- Carries battery, boards and sensors, about 2.5 N, on a small indoor robot. Datum: plate centre, front −y, mm.
- Uprights below, tabs 8 × 2.5: (±32, −47.5), (±9, −56) at 45°, outer ends forward; (0, −31.25), (±24.5, −29), (±24.5, 8), (0, 46) along y.
- Plates above, tabs 8 × 2.5: (±23.2, −53.2), turned 25° outward; (−47.4, −26.1) at −30°. One tab 8 × 6 at (−3.7, 57.6), −30°.
- M3 screws, 250 N each on 7 mm washers: (34 and 60, −26 and 14), (53.5, −35.1), (40.6, 38.3). Two more, into a tapped strip: (−29.5, 26.9), (−12.2, 16.9).
- Capacitors 16 across stand vent down at (±11.5, −38).
- Plugs pass: 13.9 × 4.5 near (13, −4), 9.9 × 4.5 near (2, 28).
- Stay within 90 of the centre; trainees look through it. Five a year.

The plate has to be see-through and full of accurately placed holes, so it is laser-cut from 2.5 mm clear acrylic. No tool is needed for five a year.

Screw clamping governs, not weight. 250 N on the 29 mm² between a 7 mm washer and a 3.4 mm hole is 8.5 MPa, which acrylic bears for good. The outermost screw lies 65.4 mm from the centre. A 140 mm disc leaves 4.6 mm there, so the 3.5 mm washer radius sits fully on the plate.

Slots are 0.3 mm larger than their tabs each way, so that the uprights find their places before the cement sets. A 9 mm hole under each capacitor keeps its vent free while the rim of the can still rests on the deck. Round openings of 17 and 12 mm pass the two plugs, whose diagonals are 14.6 and 10.9 mm. One more 3.4 mm hole is at (−56, −31.5).

The part in FreeCAD (millimetres):

```python
"""Upper deck."""

import FreeCAD as App
import Part
from FreeCAD import Vector

SHEET = 2.5
DECK_D = 140
TAB, TAB_PLAY = 8, 0.3  # tabs locate every cemented plate
M3_CLEAR = 3.4
SIDE_WEB, NOSE_WEB, WEB_ANGLE = (32, -47.5), (9, -56), 45
KEEL_FRONT, TAIL_WEB_Y = -47.5, 46  # the keel and the webs are uprights below this plate
WALL_X = 24.5
WALL_TABS = (-29, 8)
WIRE_WAY, WIRE_WAY_D = (13, -4), 17
GAS_WAY, GAS_WAY_D = (2, 28), 12
SPARE_HOLE = (-56, -31.5)
STRIP_PITCH = 20
STRIP_HOLES = [(0, -STRIP_PITCH / 2), (0, STRIP_PITCH / 2)]
FAN_Y = -18
FAN_T = 6
PLATE_AT = (23.2, -53.2)
PLATE_ANGLE = 25
CAN_AT = (11.5, -38)
CAN_VENT_D = 9  # leaves each capacitor's vent free
PACK_ANGLE = -30
BRACKET_AT = (-28, -46.25)
SWITCH_BRACKET_AT = (-32, 48)
SWITCH_BRACKET_T = 6  # bears a knock on the lever
BASE_AT = (-29, -8.5)
BASE_SCREW_Y = 17
BASE_SCREWS = [(y, BASE_SCREW_Y) for _, y in STRIP_HOLES]
DRIVER_AT = (47, -6)
DRIVER_HOLES = [(x, y) for x in (-13, 13) for y in (-20, 20)]
FRONT_BRIDGE_AT, REAR_BRIDGE_AT = (53.5, -35.1), (16, 53.5)


def spot(xy, turn=0):
    return App.Placement(Vector(xy[0], xy[1], 0), App.Rotation(Vector(0, 0, 1), turn))


def both(xy):
    """A place on the left and its mirror image on the right."""
    return [(-xy[0], xy[1]), xy]


def slot(place, thickness):
    length, width = TAB + TAB_PLAY, thickness + TAB_PLAY
    box = Part.makeBox(length, width, SHEET + 2, Vector(-length / 2, -width / 2, -1))
    return box.transformed(place.toMatrix())


def hole(place, d):
    return Part.makeCylinder(d / 2, SHEET + 2, place.Base + Vector(0, 0, -1))


PACK = spot((0, 0), turn=PACK_ANGLE)
WEBS = [*(spot(p, turn=a) for web in (SIDE_WEB, NOSE_WEB) for p, a in zip(both(web), (WEB_ANGLE, -WEB_ANGLE))), spot((0, TAIL_WEB_Y), turn=90)]
KEEL_L = FAN_Y + FAN_T / 2 - KEEL_FRONT
KEEL = spot((0, KEEL_FRONT + KEEL_L / 2), turn=90)
WALLS = [spot(p, turn=90) for p in both((WALL_X, 0))]
PLATES = [spot(p, turn=a) for p, a in zip(both(PLATE_AT), (-PLATE_ANGLE, PLATE_ANGLE))]
BRACKET, SWITCH_BRACKET, BASE = PACK * spot(BRACKET_AT), PACK * spot(SWITCH_BRACKET_AT), PACK * spot(BASE_AT)
BRIDGES = [spot(FRONT_BRIDGE_AT), PACK * spot(REAR_BRIDGE_AT)]
DRIVER_BOLTS = [spot(DRIVER_AT) * spot(p) for p in DRIVER_HOLES]
BASE_BOLTS = [BASE * spot(p) for p in BASE_SCREWS]

wall_slots = [wall * spot((y, 0)) for wall in WALLS for y in WALL_TABS]
cuts = [slot(place, SHEET) for place in (*WEBS, KEEL, *wall_slots, *PLATES, BRACKET)]
cuts.append(slot(SWITCH_BRACKET, SWITCH_BRACKET_T))
cuts += [hole(spot(p), CAN_VENT_D) for p in both(CAN_AT)]
cuts += [hole(place, M3_CLEAR) for place in (*DRIVER_BOLTS, *BRIDGES, *BASE_BOLTS, spot(SPARE_HOLE))]
for place, d in ((WIRE_WAY, WIRE_WAY_D), (GAS_WAY, GAS_WAY_D)):
    cuts.append(hole(spot(place), d))

deck = Part.makeCylinder(DECK_D / 2, SHEET).cut(cuts)

result = deck
Part.show(result)
```
